- Part of an earthing switch: joins the blades of two neighbouring phases, so that a fault between phases needn't pass through the earth leads.
- Datum: the blades' shaft, 25 mm in diameter; x along the blades, y across them.
- The facing sides of the two phases' blades are 170 mm apart. The blades are 40 mm wide, centred on y 0.
- Two M8 bolts pass each blade at x 32 and 56.
- Midway between the phases a spring's crank sits on the shaft. Its hub has a radius of 20 mm; crank and spring rod work on the −y side.
- Everything turns together through 90°.
- Current: 20 kA for 4 s, starting cold.
- 1200 a year.

The strap has to bridge 170 mm round a crank, so it is a U bent from 60 x 4 mm copper bar. Its legs lie flat on the blades, and its bridge passes on the +y side, away from the spring. The bridge's inner face is at y 22, and its nearest edge stays 6.6 mm outside the crank's hub.

The section is 240 mm². At 20 kA that means 83 A/mm² and a rise of about 200 K in 4 s, which bare copper stands for a fault.

The 60 mm width reaches from x 15 to 75. It takes both bolts in 9 mm holes and clears the shaft by 2.5 mm. The legs are 42 mm long with the holes 16 mm from their free edge. The inside bend radius is one thickness, 4 mm. Silver plating keeps the bolted faces at low resistance.

The part in FreeCAD (millimetres):

```python
"""Star strap. Joins two phases' blades, so that the three flexes share only the current to earth.

The origin lies midway between the phases, 45 mm (STAR_R) along the blades from the shaft's axis.
"""

import FreeCAD as App
import Part
from FreeCAD import Vector

CLEAR = {3: 3.4, 4: 4.5, 5: 5.5, 6: 6.6, 8: 9, 10: 11, 12: 13.5}  # clearance hole by thread
PHASE_PITCH = 210
BLADE_T = 5
BLADE_GAP = 30
BLADE_BOLTS = (32, 56)
STAR_W, STAR_T, STAR_R, STAR_SPAN = 60, 4, 45, (-16, 26)  # the straps that short the three phases


def block(start, end, half, radius):
    """A block as wide as the strap, from start to end in y, with the two edges along x at its end rounded."""
    box = Part.makeBox(STAR_W, end - start, 2 * half, Vector(-STAR_W / 2, start, -half))
    edges = [e for e in box.Edges if abs(e.CenterOfMass.x) < 1e-3 and abs(e.CenterOfMass.y - end) < 1e-3]
    return box.makeFillet(radius, edges)


def holes(shape, d, length, *points):
    """Through holes along z."""
    drills = [Part.makeCylinder(d / 2, length + 2, Vector(x, y, -length / 2 - 1)) for x, y in points]
    return shape.cut(drills)


(leg, bridge), half = STAR_SPAN, (PHASE_PITCH - BLADE_GAP) / 2 - BLADE_T

# the inside radius is one thickness
outside = block(leg, bridge, half, 2 * STAR_T)
inside = block(leg, bridge - STAR_T, half - STAR_T, STAR_T)
strap = outside.cut(inside)
strap = holes(strap, CLEAR[8], 2 * half, *[(x - STAR_R, 0) for x in BLADE_BOLTS])

result = strap
Part.show(result)
```
